Where the thumb of a powered hand meets the palm, its motor lead, about 3 mm thick, would lie open to fingers and to whatever the hand holds. The lead runs along the arm of a steel bracket that swings 68 degrees, 4.5 mm off the arm's flat end face, between 7 and 13 mm from the swing axis. The arm is 10 to 11.6 mm wide there, with a 4.2 mm slot up its middle from 8.5 mm out. Lugs that reach up to 3.7 mm out stand round the axis, and the thumb's joint pin is 18.5 mm out. As the arm swings, the palm leaves 8.5 mm free off the arm's end face, and 6.8 mm on each side of the middle of its slot. The lead must slide freely as the thumb moves. Only the lead's own rubbing and light knocks load the cover, and 250 a year are wanted.

A cover with almost no load, at 250 a year, does not pay for a mould, so it is sintered from PA12 powder and bonded to the bracket.

It is a closed tunnel, not a hook or a clip: the fourth wall lies flat on the arm's end face, on both sides of its slot, and gives the adhesive a plane 5.5 mm high. The walls are 1 mm thick. Inside there is 6 x 10.4 mm, so a 3 mm lead can shift sideways and slide as the thumb swings and bends.

The tunnel runs from 6.5 to 12 mm from the swing axis. Its lower end clears the lugs by 2.8 mm, and its upper end stops 6.5 mm short of the joint pin's axis. It stands 8 mm off the end face and reaches 6.2 mm to each side, which leaves gaps of 0.5 and 0.6 mm to the palm. The two outer corners have a 3.5 mm radius against the hand's grip, and the inner edges at both mouths are rounded by 0.4 mm so that they do not cut the lead.

The model, in CadQuery:

```python
"""Lead guard. A tunnel on the bracket's arm that covers the thumb's lead between palm and thumb.
The X axis is the swing axis, and Z runs out along the arm. The arm measures BRACKET_W along X, so its end face lies at x = -BRACKET_W / 2."""

import cadquery as cq

GUARD_L, GUARD_W, GUARD_FROM, GUARD_TO, GUARD_WALL = 8, 12.4, 6.5, 12, 1
BRACKET_W = 13


def plan(inset):
    return (
        cq.Workplane("XY", origin=(-(BRACKET_W + GUARD_L) / 2, 0, GUARD_FROM))
        .rect(GUARD_L - 2 * inset, GUARD_W - 2 * inset)
        .extrude(GUARD_TO - GUARD_FROM)
        .edges("|Z and <X")
        .fillet(3.5 - inset)
    )


# The rims of the tunnel lie within half a wall of its opening
rims = cq.selectors.BoxSelector(
    (-BRACKET_W / 2 - GUARD_L + GUARD_WALL / 2, -GUARD_W / 2 + GUARD_WALL / 2, GUARD_FROM - 1),
    (-BRACKET_W / 2 - GUARD_WALL / 2, GUARD_W / 2 - GUARD_WALL / 2, GUARD_TO + 1),
    boundingbox=True,
)

result = plan(0).cut(plan(GUARD_WALL)).faces("|Z").edges(rims).fillet(0.4)
```
